All supply lines of a small robot enter through one rear wall, which closes a cast cable box. Design that wall.

Measure x from the middle (positive to the left, seen from outside) and z from the box's lower edge. The box's rear is 109 wide and 159 high, with M4 threads at x ±46.5, z 8 and 151.

It carries, each held by a nut:
- M25 sockets at (±21, 29)
- M12 signal socket at (-33, 61), M12 air union at (-10, 61)
- M10 air unions at (12, 61) and (32, 61)
- M20 battery holder at (33, 129)

Inside, a circuit board stands 10 mm in from the wall's outer face, on M3 supports at x ±31.5, z 81.5 and 106.5. An M4 earth screw goes in from inside at (0, 17).

Plugs are pulled and knocked by renters; allow 100 N on any of them. 2,000 a year.

This is a flat wall with many holes, so it is laser cut from sheet in one pass, with no bends. Steel S235, 4 mm thick, suits the two fixings that have no nut: the earth screw gets 4 / 0.7 = 5.7 turns of M4 thread in the plate itself, and the board's supports are pressed into four 4.2 mm holes.

The outline is 108 x 158 mm with 4 mm corners, half a millimetre inside the box on every side, so no edge stands proud to be caught. Four 4.5 mm holes take the M4 screws.

Every fitting's hole is 0.3 mm larger than its thread. The M25 sockets stand 42 mm apart; nuts of 30 mm across flats measure 34.6 over their corners, which leaves 7 mm between them. The plate is painted black, and the earth screw's seat must stay bare.

The model, in CadQuery:

```python
"""Connector plate.

Heights count from the floor under the robot: the box's lower edge is at z = 59. The plate lies from y = 153, on the box, to y = 157, outside.
"""

import cadquery as cq

CLEAR = {3: 3.4, 4: 4.5, 5: 5.5, 8: 9}
BOX_W = 109
BOX_LOW = 59
BOX_TOP = 218
BOX_BACK = 153
BOX_EDGE = 4
BACK_SCREWS, BACK_T = (93, 143), 4
BOX_MID = (BOX_LOW + BOX_TOP) / 2
MAIN_SOCKETS = [(-21, 88), (21, 88)]  # x and height: motor power, encoders
BACK_SIGNAL, BACK_AIR_6, BACK_AIR_4 = (-33, 120), (-10, 120), [(12, 120), (32, 120)]
EARTH_AT = (0, 76)
BATTERY_BOARD_Z = 153
BATTERY_BOARD_HOLES = (63, 25)
HOLDER_AT = (33, 188)
CLINCH_D = 4.2
UNION_4 = dict(thread=10, pitch=1, flats=12, nose=9, nose_l=12, tail=13, bore=4.2)
UNION_6 = dict(thread=12, pitch=1, flats=14, nose=11, nose_l=13, tail=13, bore=6.2)
SIGNAL_SOCKET = dict(thread=12, pitch=1, flats=14, nose=13, nose_l=22, tail=16, bore=9)
MAIN_SOCKET = dict(thread=25, pitch=1.5, flats=30, nose=23, nose_l=22, tail=16, bore=19)
CELL_HOLDER = dict(thread=20, pitch=1, flats=24, nose=21, nose_l=24, tail=38, bore=14.8)


def corners_of(size, centre=(0, 0)):
    return [(centre[0] + i * size[0] / 2, centre[1] + j * size[1] / 2) for i, j in ((1, 1), (-1, 1), (-1, -1), (1, -1))]


BACK_HOLES = corners_of(BACK_SCREWS, (0, BOX_MID))
CLINCH_HOLES = corners_of(BATTERY_BOARD_HOLES, (0, BATTERY_BOARD_Z))
BACK_FITTINGS = [*((p, UNION_4) for p in BACK_AIR_4), (BACK_AIR_6, UNION_6), (BACK_SIGNAL, SIGNAL_SOCKET), *((p, MAIN_SOCKET) for p in MAIN_SOCKETS),
                 (HOLDER_AT, CELL_HOLDER)]

face = BOX_BACK + BACK_T
plate = (
    cq.Workplane("XZ", origin=(0, face, 0))
    .moveTo(0, BOX_MID)
    .rect(BOX_W - 1, BOX_TOP - BOX_LOW - 1)
    .extrude(BACK_T)
    .edges("|Y")
    .fillet(BOX_EDGE)
)
plate = plate.pushPoints(BACK_HOLES).circle(CLEAR[4] / 2).cutBlind(BACK_T)
for spot, kind in BACK_FITTINGS:
    plate = plate.pushPoints([spot]).circle((kind["thread"] + 0.3) / 2).cutBlind(BACK_T)
plate = plate.pushPoints(CLINCH_HOLES).circle(CLINCH_D / 2).cutBlind(BACK_T)
plate = plate.pushPoints([EARTH_AT]).circle(4 / 2).cutBlind(BACK_T)

result = plate
```
